A compass and satellite puck must sit level on the deck of a survey boat, its base at least 20 mm up, clear of standing water. The puck is 58 mm across and weighs 50 g. It has two M3 threads, 7.5 mm deep and 30 mm apart fore and aft, in its base. Its cable stub leaves aft, with its lower side 4.4 mm above that base. The deck is flat within 55 mm of the puck's axis. It has two M4 inserts 70 mm apart athwartships, with heads 10 mm across and 2 mm high. Nothing near the puck may be magnetic or block the sky. Loads are only knocks and spray. 150 a year.

The part is round, non-magnetic and always wet, so I turn it from acetal, which takes up little water and machines cleanly. A mould wouldn't pay at 150 a year.

It is 84 mm across and 28 mm high. The puck drops 4 mm into a 58.5 mm pocket, which locates it and still passes 0.4 mm under the cable stub. Its base is then 24 mm above the deck.

From below, a 54 mm hollow leaves a 6 mm web. Two M3 x 12 screws go up through it and engage 6 mm of the puck's 7.5 mm thread. A step 81 mm wide and 2 mm deep lets the holder stand on the insert heads while its thin rim reaches the deck.

Two countersunk M4 holes, 70 mm apart, pass through the thick wall outside the pocket, so the holder comes off with the puck in place. The top edge has a 2 mm radius.

The model, in CadQuery:

```python
"""Puck holder."""

import cadquery as cq

SEAT = 1.2
SPONGE_SEAT = 2
RIVET_NUTS = {3: (5.1, 7, SEAT, 7, 6.5), 4: (6.1, 10, SPONGE_SEAT, 8.5, 7), 6: (9.1, 15, SPONGE_SEAT, 13, 11.5)}
HOLDER_D = 84
HOLDER_H = 28
HOLDER_SCREWS = 70
PUCK_D = 58
PUCK_SINK = 4
PUCK_SCREWS = 30
SIDES = (-1, 1)  # port, starboard
PUCK_HOLES = [(0, s * HOLDER_SCREWS / 2) for s in SIDES]

PUCK_TAPS = [(s * PUCK_SCREWS / 2, 0) for s in SIDES]
HOLDER_HOLLOW, HOLDER_STEP, HOLDER_R = (54, 18), (81, RIVET_NUTS[4][2]), 2  # the step stands on the rivet nuts' heads

r, pocket, (hollow, depth), (step, rise) = HOLDER_D / 2, PUCK_D / 2 + 0.25, HOLDER_HOLLOW, HOLDER_STEP
body = (
    cq.Workplane("XZ")
    .polyline([(0, depth), (hollow / 2, depth), (hollow / 2, rise), (step / 2, rise), (step / 2, 0), (r, 0), (r, HOLDER_H), (pocket, HOLDER_H), (pocket, HOLDER_H - PUCK_SINK), (0, HOLDER_H - PUCK_SINK)])
    .close()
    .revolve(360, (0, 0), (0, 1))
)
holder = body.faces(">Z").edges(cq.selectors.RadiusNthSelector(-1)).fillet(HOLDER_R)

# The room for ISO 10642 M4 screws whose heads are flush with the top
d, clear = 4, 2.25
holder = (
    holder.faces(">Z")
    .workplane(origin=(0, 0, 0))
    .pushPoints(PUCK_HOLES)
    .cskHole(2 * clear, 2 * 1.12 * d, 90)
)
holder = (
    holder.faces(">Z")
    .workplane(origin=(0, 0, 0))
    .pushPoints(PUCK_TAPS)
    .hole(2 * 1.7)
)

result = holder
```
